A transformer's core rests on two steel feet. Between core and foot we need a support that also insulates, because the core may be earthed only at one strap elsewhere. 400 a year.

Datum: the foot's top face, at its centre. The foot is 101.6 wide and 404 long, lying across the core.

- The core's lower yoke is a stack of steel sheets with a stepped underside. Its packets lie at these heights: 5 over a depth of 108, 10 out to 148, 15 out to 171, 22.5 out to 196, and 30 out to 215.
- Two steel clamps run along the yoke's faces. Their undersides are 28.8 up, from 130.5 to 200 either side of the centre.
- M10 bolts join clamps and foot at (±30, ±175.5). The stack's depth varies a little, so they need play.
- Guide pins 19 in diameter pass at (0, ±175.5) and need 3 of float.

On the shop floor each foot carries 11.3 kN. Later the part lies in oil, up to 100 °C.

The pad fills the space between a flat foot and a stepped core, and keeps the two apart electrically. Densified wood insulates, stands hot oil and is stiff enough to bolt through. It is sawn from a planed board, and its steps and holes are routed.

The blank is 100 x 404 x 28.8. Both ends keep the full height, so the clamps sit on solid wood and the bolts squeeze it flat.

Toward the middle it steps down to 22.5, 15, 10 and 5, over lengths of 198, 173, 150 and 110. Each step is 2 longer than its packet is deep, so the stack drops in. The fifth packet lies at 30, above the pad, and needs no step. Even if the widest packet took the whole load, the pressure would be 11,300 / (108 x 100) = 1 MPa.

Four holes of 13 give the M10 bolts 1.5 of play all round. Two of 25 leave the guide pins their 3 of float.

The model, in CadQuery:

```python
"""Foot pad. Stepped to carry the four widest packets of the yoke."""

import cadquery as cq

SKID_H = 57
FLOOR_T = 6.35
FLOOR_Z = SKID_H + FLOOR_T
LOCATOR_HOLE = 25
PACKETS = ((200, 108), (190, 148), (180, 171), (165, 196), (150, 215), (130, 234), (100, 255))  # width of strip, depth of stack
LIMB_W, STACK = PACKETS[0][0], PACKETS[-1][1]
FOOT, FOOT_PAD_W, FOOT_PAD_UNDER, FOOT_PAD_HOLE = (101.6, 404, 12.7), 100, 5, 13
FOOT_PAD_STEPS = [(depth + 2, FOOT_PAD_UNDER + (LIMB_W - width) / 2) for width, depth in PACKETS[:4]]
FOOT_Z = FLOOR_Z + 4  # the foot's underside, 4 above the tank's floor
FOOT_TOP = FOOT_Z + FOOT[2]
LOWER_YOKE_Z = FOOT_TOP + FOOT_PAD_UNDER + LIMB_W / 2
BOARD_T = 3
CLAMP_H = 152.4
CLAMP_BACK = STACK / 2 + BOARD_T
CLAMP_GAUGE = 45  # line of the holes in the flanges
ROD_Y = CLAMP_BACK + CLAMP_GAUGE
FOOT_PAD_H = LOWER_YOKE_Z - CLAMP_H / 2 - FOOT_TOP
FLANGE_BOLT_DX = 30
ON_BASE = (True, True, False)


def corners(length, width):
    return [(sx * length / 2, sy * width / 2) for sx in (-1, 1) for sy in (-1, 1)]


FOOT_BOLTS, LOCATORS = corners(2 * FLANGE_BOLT_DX, 2 * ROD_Y), [(0, -ROD_Y), (0, ROD_Y)]

pad = (
    cq.Workplane("XY")
    .box(FOOT_PAD_W, FOOT[1], FOOT_PAD_H, centered=ON_BASE)
    .faces(">Z")
    .workplane(origin=(0, 0, 0))
    .pushPoints(FOOT_BOLTS)
    .hole(FOOT_PAD_HOLE)
    .pushPoints(LOCATORS)
    .hole(LOCATOR_HOLE)
)
for length, floor in FOOT_PAD_STEPS:
    pad = pad.cut(cq.Workplane("XY", origin=(0, 0, floor)).box(FOOT[0], length, FOOT_PAD_H, centered=ON_BASE))

result = pad
```
